Two ball bearings carry a short gear shaft in a robot's wrist and need their inner rings held apart.

- Both are 6208-2RS: 40 mm bore, 80 mm outside, 18 mm wide. Their front faces are 62 mm apart.
- The shaft between them is ground to 40.012 mm.
- The inner rings are about 52 mm across at their faces. The rubber seals beside them must not be touched.
- The bevel gear in front pushes about 0.9 kN along the shaft at peak, from one inner ring to the other.
- The part turns with the shaft at about 1,500 rpm, in oil.
- It must slide on by hand after the first bearing is seated.
- 60 a year.

The gap between the rings is 62 - 18 = 44 mm, and that sets the length. What remains to choose is the ring's section.

The bore is 40.1 mm. It slides freely over the ground shaft, yet stays close enough not to run out of balance. The outside is 50 mm, which covers most of the inner ring's face and stops short of the seals. On that section, 0.9 kN is only about 1.3 MPa, so strength decides nothing.

What counts is that both ends are flat and parallel, since a wedge-shaped spacer would tilt the rings. Turning bore and faces from C45 bar gives that cheaply, and C45 resists bruising at the ends better than mild steel. The corners are broken by 0.5 mm so that no burr holds the rings apart. The surface is blackened against rust in store.

CAD program (build123d, mm):

```python
"""Neck spacer, about z. z = 0 is the wrist's centre, 83 mm ahead of the front bearing's front face, and z runs to the rear."""

import math
from collections import namedtuple
from build123d import *

LEAD = 1  # lead-in chamfers
Facing = namedtuple("Facing", "side circles top floor core", defaults=(0,))  # a raised face inside a belt round circles (u, v, r)
Pad = namedtuple("Pad", "side size top floor at")  # an oblong face with air all round
Seat = namedtuple("Seat", "side d top floor at core cored fit lead", defaults=((0, 0), 0, False, False, LEAD))  # core: the hole that is there
Spigot = namedtuple("Spigot", "side d outer top floor at", defaults=((0, 0),))
Slot = namedtuple("Slot", "side size top floor at")  # a keyway
Guide = namedtuple("Guide", "side d top floor at angle")  # a short slot for a dowel of that diameter; angle: the way in which the dowel is free
Holes = namedtuple("Holes", "side spots top d depth tap thread sink sunk ream point fine", defaults=(0, 0, 0, 0, False, 140, 0))  # fine: the pitch, if it is not coarse
Bearing = namedtuple("Bearing", "bore outside width")


def polar(r, angle, at=(0, 0)):
    return at[0] + r * math.cos(math.radians(angle)), at[1] + r * math.sin(math.radians(angle))


B6208 = Bearing(40, 80, 18)
GUIDE_PLAY, GUIDE_RUN = 0.04, 1  # a dowel's slot: its play across, and its room to each end
NECK_BEARINGS = (83, 145)
NECK_BEARING_X = NECK_BEARINGS[0]
WAY = {"X": Vector(1, 0, 0), "Y": Vector(0, 1, 0), "Z": Vector(0, 0, 1)}
CUT = Mode.SUBTRACT


def sign(side):
    return -1 if side[0] == "-" else 1


def point(axis, level, at=(0, 0)):
    return Vector({"X": (level, *at), "Y": (at[0], level, at[1]), "Z": (*at, level)}[axis[-1]])


def sheet(axis, level):
    """The sketch plane square to an axis."""
    return {"X": Plane.YZ.offset(level), "Y": Plane.XZ.offset(-level), "Z": Plane.XY.offset(level)}[axis[-1]]


def toward(side, level=0, at=(0, 0), turn=0):
    """The place at which a piece's own z points to that side; its x lies at the angle turn in the sketch plane."""
    return Plane(point(side, level, at), x_dir=point(side, 0, polar(1, turn)), z_dir=WAY[side[-1]] * sign(side)).location


def outline(corners):
    """A sketch through corners (u, v), or (u, v, radius) where they are rounded."""
    with BuildSketch(mode=Mode.PRIVATE) as sketch:
        Polygon(*[c[:2] for c in corners], align=None)
        for u, v, *radius in corners:
            if radius:
                fillet(sketch.vertices().sort_by_distance((u, v, 0))[0], radius[0])
    return sketch.sketch


def tangents(circles):
    """The straight runs of a belt that goes anticlockwise round circles (u, v, r)."""
    runs = []
    for (u0, v0, r0), (u1, v1, r1) in zip(circles, [*circles[1:], circles[0]]):
        angle = math.degrees(math.atan2(v1 - v0, u1 - u0) - math.acos((r0 - r1) / math.hypot(u1 - u0, v1 - v0)))
        runs.append((polar(r0, angle, (u0, v0)), polar(r1, angle, (u1, v1))))
    return runs


def belt(*circles):
    """The sketch that a belt round these circles encloses."""
    with BuildSketch(mode=Mode.PRIVATE) as sketch:
        if len(circles) == 1:
            with Locations(circles[0][:2]):
                Circle(circles[0][2])
        else:
            runs = tangents(circles)
            with BuildLine():
                for (a, b), (c, _) in zip(runs, [*runs[1:], runs[0]]):
                    Line(a, b)
                    TangentArc(b, c, tangent=Vector(b) - Vector(a))
            make_face()
    return sketch.sketch


def oblong(u0, u1, v0, v1, radius=0):
    return outline([(u, v, radius) if radius else (u, v) for u, v in ((u0, v0), (u1, v0), (u1, v1), (u0, v1))])


def slab(axis, shape, start, end, edge=0, draft=0, mode=Mode.ADD):
    """Extrudes a sketch from level to level; draft narrows it toward the end, and edge rounds it there."""
    way = WAY[axis] * math.copysign(1, end - start)
    with BuildPart(mode=Mode.PRIVATE) as prism:
        face = sheet(axis, start) * shape.face()
        extrude(face if face.normal_at().dot(way) > 0 else -face, abs(end - start), taper=draft)
        if edge:
            fillet(prism.faces().sort_by(Axis((0, 0, 0), way))[-1].edges(), edge)
    add(prism.part, mode=mode)


def revolved(profile):
    """The solid of a profile (r, level) turned about z."""
    with BuildPart(mode=Mode.PRIVATE) as solid:
        revolve(Plane.XZ * outline(profile).face(), Axis.Z)
    return solid.part


def spun(side, profile, at=(0, 0), mode=Mode.ADD):
    add(revolved(profile).moved(toward(side, 0, at, 200)), mode=mode)


def broken(profile, size=0.5):
    """The profile (r, level) with its outside corners chamfered."""
    turn = lambda a, b, c: (b - a).cross(c - b).Z
    points = [Vector(p) for p in profile]
    around = sum(a.cross(b).Z for a, b in zip(points, [*points[1:], points[0]]))
    out = []
    for a, b, c in zip([points[-1], *points], points, [*points[1:], points[0]]):
        square = abs((b - a).dot(c - b)) < 1e-6 and min((b - a).length, (c - b).length) > 2 * size
        if b.X > 0 and square and turn(a, b, c) * around > 0:
            out += [b + (a - b).normalized() * size, b + (c - b).normalized() * size]
        else:
            out.append(b)
    return [(round(p.X, 4), round(p.Y, 4)) for p in out]


def bush(bore, outside, start, end):
    return [(bore / 2, start), (outside / 2, start), (outside / 2, end), (bore / 2, end)]


def tool_room(cut):
    """What one machined feature takes away."""
    up, depth = sign(cut.side), abs(cut.top - getattr(cut, "floor", 0))
    if isinstance(cut, Holes):
        r, tip = cut.d / 2, cut.d / 2 / math.tan(math.radians(cut.point / 2))
        steps = [(cut.sink / 2, -cut.sunk)] * bool(cut.sink) + [(cut.tap / 2, -cut.thread)] * bool(cut.tap) + [(r, -cut.depth)]
        profile, level = [(0, 0)], 0
        for radius, floor in steps:
            profile, level = [*profile, (radius, level), (radius, floor)], floor
        hole = revolved([*profile, (0, level - tip)])
        return [hole.moved(toward(cut.side, cut.top, at, 200)) for at in cut.spots]
    with BuildPart(mode=Mode.PRIVATE) as room:
        if isinstance(cut, Facing):
            slab(cut.side[-1], belt(*((u, v, r + 2) for u, v, r in cut.circles)), cut.floor, cut.top + up)
        elif isinstance(cut, Guide):
            slab(cut.side[-1], belt(*((*polar(way * GUIDE_RUN, cut.angle, cut.at), (cut.d + GUIDE_PLAY) / 2) for way in (-1, 1))), cut.floor, cut.top + up)
        elif isinstance(cut, (Pad, Slot)):
            (u, v), (w, h) = cut.at, cut.size
            run = [(u + way * (w - min(w, h)) / 2, v + way * (h - min(w, h)) / 2, min(w, h) / 2) for way in (-1, 1)]
            shape = belt(*run) if isinstance(cut, Slot) else oblong(u - w / 2 - 2, u + w / 2 + 2, v - h / 2 - 2, v + h / 2 + 2)
            slab(cut.side[-1], shape, cut.floor, cut.top + up)
        else:
            r = cut.d / 2
            if isinstance(cut, Spigot):
                profile = [(r, -depth), (cut.outer / 2, -depth), (cut.outer / 2, 4), (r - LEAD, 4), (r - LEAD, 0), (r, -LEAD)]
            elif isinstance(cut, Seat) and cut.fit and cut.lead:
                profile = [(0, -depth), (r, -depth), (r, -cut.lead), (r + cut.lead, 0), (0, 0)]
            else:
                profile = bush(0, cut.d, -depth, 0)
            add(revolved(profile).moved(toward(cut.side, cut.top, cut.at, 200)))
    return [room.part]


def machine(cuts):
    if cuts:
        add([room for cut in cuts for room in tool_room(cut)], mode=CUT)


NECK_SPACER = broken(bush(B6208.bore + 0.1, 50, NECK_BEARING_X + B6208.width, NECK_BEARINGS[1]))
profile = NECK_SPACER
cuts = ()

with BuildPart() as piece:
    spun("Z", profile)
    machine(cuts)

result = piece.part
```
